This piece carries the slow shaft of a gear motor and bolts to the customer's frame by four M6 screws on a 68 mm circle, upright and level; 1,000 are needed a year. Measured back from the mounting face, it holds a seal carrier (42 mm nose through the face, 55 mm shoulder from 3 mm), two 55 mm bearings at 11.5 to 24.5 and 29.5 to 42.5 mm, and a 55 mm circlip behind them; at 44 mm it meets an 81 mm barrel with a 62 mm recess 6 mm deep, clamped by four M5 socket screws on a 70 mm circle on the diagonals, heads flush with the face, and clocked by a 4 mm dowel at the top of that circle, standing out 6 mm. The bearings load it with 1,400 N and 1,000 N, the shaft pushes endways with 80 N, and it reaches 100 °C.

Everything here but the screw and dowel holes is round and coaxial, so I turn it from 6061-T6 bar, with spigot, bearing bore and boss bore in one chucking. A single 55 mm bore runs from 3 mm to the rear end and takes seal carrier and both bearings. The 3 mm front wall stops them one way, and a 58 mm circlip groove at 42.5 mm the other. Bearing pressure is only 1,400 / (55 × 13) = 2 MPa.

The M5 heads sink into 9.5 x 5 mm counterbores, which reach 39.75 mm from the axis, so an 81 mm outside just encloses them. The M6 threads are 12 mm deep and leave 3.5 mm of wall to the bearing bore. A spigot 5.5 mm long centres the barrel. The dowel's hole is 4.1 mm, so that it clocks without fighting the spigot.

The price of aluminium is fit: at 100 °C the bore grows about 0.05 mm more than the steel bearings.

The part in CadQuery (millimetres):

```python
"""Output housing. z runs back from the mounting face at z = 0; x (angle 0) points up."""

import cadquery as cq

GEARBOX_D = 81
HOUSING_L = 44
EDGE, LEAD_IN = 0.3, 0.5  # broken edges; chamfers of the spigot and the bores
SLIP = 0.04
DOWEL_PLAY = 0.1
PITCH = {4: 0.7, 5: 0.8, 6: 1, 8: 1.25}
CLEARANCE = {4: 4.5, 5: 5.5, 6: 6.6}
OUTPUT_BEARING = (30, 55, 13)
CIRCLIP_GROOVE, CIRCLIP_SLOT = 58, 2.15  # the groove's diameter and width
BOSS_D, BOSS_H = 42, 2.5
MOUNT_CIRCLE, MOUNT_M, CASE_CIRCLE, CASE_M = 68, 6, 70, 5
MOUNT_DEPTH = 12
HEAD_ROOM_D, HEAD_ROOM_H = 9.5, 5  # counterbore of an M5 socket screw
FRONT_WALL = 3
SPIGOT_D = 62
HOUSING_SPIGOT = 5.5
DOWEL_D = 4
DOWEL_DEPTH = 7.5
SEAL_CARRIER_L = 14
SHOULDER_L = 5
BEARING_1_X = SEAL_CARRIER_L - BOSS_H
SPACER_X = BEARING_1_X + OUTPUT_BEARING[2]
BEARING_2_X = SPACER_X + SHOULDER_L
CIRCLIP_X = BEARING_2_X + OUTPUT_BEARING[2]

HOUSING_END = HOUSING_L + HOUSING_SPIGOT
OUTER_R = GEARBOX_D / 2
SPIGOT_R = (SPIGOT_D - SLIP) / 2
BOSS_R = BOSS_D / 2
BEARING_R = OUTPUT_BEARING[1] / 2

HOUSING_OUTSIDE = [
    (OUTER_R - EDGE, 0),
    (OUTER_R, EDGE),
    (OUTER_R, HOUSING_L - EDGE),
    (OUTER_R - EDGE, HOUSING_L),
    (SPIGOT_R, HOUSING_L),
    (SPIGOT_R, HOUSING_END - LEAD_IN),
    (SPIGOT_R - LEAD_IN, HOUSING_END),
]
HOUSING_INSIDE = [
    (BOSS_R, 0),
    (BOSS_R, FRONT_WALL - LEAD_IN),
    (BOSS_R + LEAD_IN, FRONT_WALL),
    (BEARING_R, FRONT_WALL),
    (BEARING_R, HOUSING_END - LEAD_IN),
    (BEARING_R + LEAD_IN, HOUSING_END),
]


def tap_depths(size, depth):
    """Core diameter, and how deep it is drilled under a blind thread."""
    return round(size - PITCH[size], 1), depth + 2 * PITCH[size]


housing = (
    cq.Workplane("XZ")
    .polyline(HOUSING_OUTSIDE + HOUSING_INSIDE[::-1])
    .close()
    .revolve(360, (0, 0), (0, 1))
)

circlip_groove = (
    cq.Workplane("XY", origin=(0, 0, CIRCLIP_X))
    .circle(CIRCLIP_GROOVE / 2)
    .extrude(CIRCLIP_SLOT)
)
housing = housing.cut(circlip_groove)

core, drilled = tap_depths(MOUNT_M, MOUNT_DEPTH)
housing = (
    housing.faces("<Z")
    .workplane(origin=(0, 0, 0))
    .polarArray(MOUNT_CIRCLE / 2, 0, 360, 4)
    .hole(MOUNT_M, MOUNT_DEPTH)
    .polarArray(MOUNT_CIRCLE / 2, 0, 360, 4)
    .hole(core, drilled)
    .polarArray(CASE_CIRCLE / 2, 45, 360, 4)
    .cboreHole(CLEARANCE[CASE_M], HEAD_ROOM_D, HEAD_ROOM_H)
)

dowel_hole = (
    cq.Workplane("XY", origin=(CASE_CIRCLE / 2, 0, HOUSING_L))
    .circle((DOWEL_D + DOWEL_PLAY) / 2)
    .extrude(-DOWEL_DEPTH)
)
housing = housing.cut(dowel_hole)

result = housing
```
